Three pivots cross the forearm of a palletizing robot, and each ends in a pair of these supports: six an arm, 360 a year. Measured from the arm's middle plane, the side plate runs from 79 to 85 mm and has an 88.4 mm hole; the hub that turns inside ends at 75 mm and needs 2 mm of air. From outside comes a bearing cap with a 50 mm sleeve and an 88 mm flange, held by four M6 screws on a 70 mm circle at 45°. The flange's seat lies at 97 mm. Up to 15 kN presses on one support, in any direction across the pivot.

The side plate is too thin to carry the sleeve, so a thick ring is set into it. It is 20 mm long, from 77 to 97 mm, and 15 kN on a 50 mm bore of that length presses with 15 MPa.

A spigot of 88 mm enters the plate's hole with 0.2 mm play all round, so the boss can find its place in the welding jig. The shoulder, 8 mm from the inner end, lies on the plate's outer face and sets the boss square. As the spigot has play, the weld round the shoulder carries the load into the plate: with a throat of 3 mm and a length of 327 mm, it bears 15 kN with about 15 MPa. Outside it the boss is 104 mm across, which leaves room for the cap's flange and a weld.

It is round throughout, so it is turned, from weldable S355. The bore keeps stock until the arm is welded, and is then ground in line with its partner. The four M6 threads go right through.

CAD program (CadQuery, mm):

```python
"""Forearm boss. z = 0 is its inner end; the shoulder lies on the side plate."""

import math
import cadquery as cq


def polar(radius, degrees):
    return radius * math.cos(math.radians(degrees)), radius * math.sin(math.radians(degrees))


def circle_of(diameter, count, start=0):
    return [polar(diameter / 2, start + k * 360 / count) for k in range(count)]


WALL = 6
LONG_HUB = 75
SLEEVE_D = 50
GAP = 2
LUG_T = 20
CAP_SCREWS = circle_of(70, 4, 45)
FOREARM_Y, BOSS_D, BOSS_SPIGOT = 79, 104, 88

bore, shoulder = SLEEVE_D / 2, FOREARM_Y + WALL - LONG_HUB - GAP

result = (
    cq.Workplane("XZ")
    .polyline([
        (bore, 0),
        (BOSS_SPIGOT / 2 - 0.5, 0),
        (BOSS_SPIGOT / 2, 0.5),
        (BOSS_SPIGOT / 2, shoulder),
        (BOSS_D / 2, shoulder),
        (BOSS_D / 2, LUG_T - 2),
        (BOSS_D / 2 - 2, LUG_T),
        (bore + 0.8, LUG_T),
        (bore, LUG_T - 0.8),
    ])
    .close()
    .revolve(360, (0, 0, 0), (0, 1, 0))
    .faces(">Z")
    .workplane(origin=(0, 0, LUG_T))
    .pushPoints(CAP_SCREWS)
    .hole(6)
)
```
